We need one small retainer that does two jobs on a cart carrier, 240 a year in all.

On two load wheels it holds the bearings on a 25 mm axle. The inner ring is 33.6 across its shoulder, the outer ring starts at 43.4 and turns. On four lift cranks it holds the crank on a 30 mm shaft, and sits in a recess 38 across and 6 deep. In both places the shaft ends 0.5 short of the face to be clamped, and has an M8 thread 18 deep in its centre.

Datum is the clamped face: nothing may stand more than 7 mm above it, because a cover and a yoke pass close by. Sideways force on a wheel reaches 0.5 kN. Floors are mopped, so expect water.

A plain disc serves both places if its diameter suits both. At 37 mm it enters the 38 recess, covers the bearing's 33.6 inner ring and stays 3.2 mm clear of the outer one. On the crank it bears on a ring from 30 to 36 mm.

The thickness is 6 mm, which fills the recess flush. A screw head on top would break the 7 mm limit, so the hole is countersunk for an M8 flat head. The countersink is 4.5 deep and leaves a 1.5 mm land round the 9 mm hole.

It is turned from 304 bar with its countersink, parted off and faced. The edges are chamfered 0.5, so the cap drops into the recess easily.

The model, in build123d:

```python
"""End cap."""

from build123d import *

CAP_D, CAP_T = 37, 6
CLEAR = {3: 3.4, 4: 4.5, 5: 5.5, 6: 6.6, 8: 9, 10: 11}
SUNK_HEAD = 2.24


def stepped(steps, edge, way, z=0):
    """(radius, z) along a stepped outside (way 1) or bore (way -1), each projecting edge chamfered."""
    points = []
    for k, (d, length) in enumerate(steps):
        r = d / 2
        first = k == 0 or way * (d - steps[k - 1][0]) > 0
        last = k == len(steps) - 1 or way * (d - steps[k + 1][0]) > 0
        points += [(r - way * edge, z), (r, z + edge)] if first else [(r, z)]
        z += length
        points += [(r, z - edge), (r - way * edge, z)] if last else [(r, z)]
    return points


def turn(outside, inside=()):
    inside = inside or [(0, outside[0][1]), (0, outside[-1][1])]
    with BuildSketch(Plane.XZ) as section:
        Polygon(*outside, *reversed(inside), align=None)
    revolve(section.sketch, Axis.Z)


CAP_PROFILE = stepped([(CAP_D, CAP_T)], 0.5, 1), [(CLEAR[8] / 2, 0), (CLEAR[8] / 2, CAP_T - (SUNK_HEAD * 8 - CLEAR[8]) / 2), (SUNK_HEAD * 4, CAP_T)]

with BuildPart() as cap:
    turn(*CAP_PROFILE)

result = cap.part
```
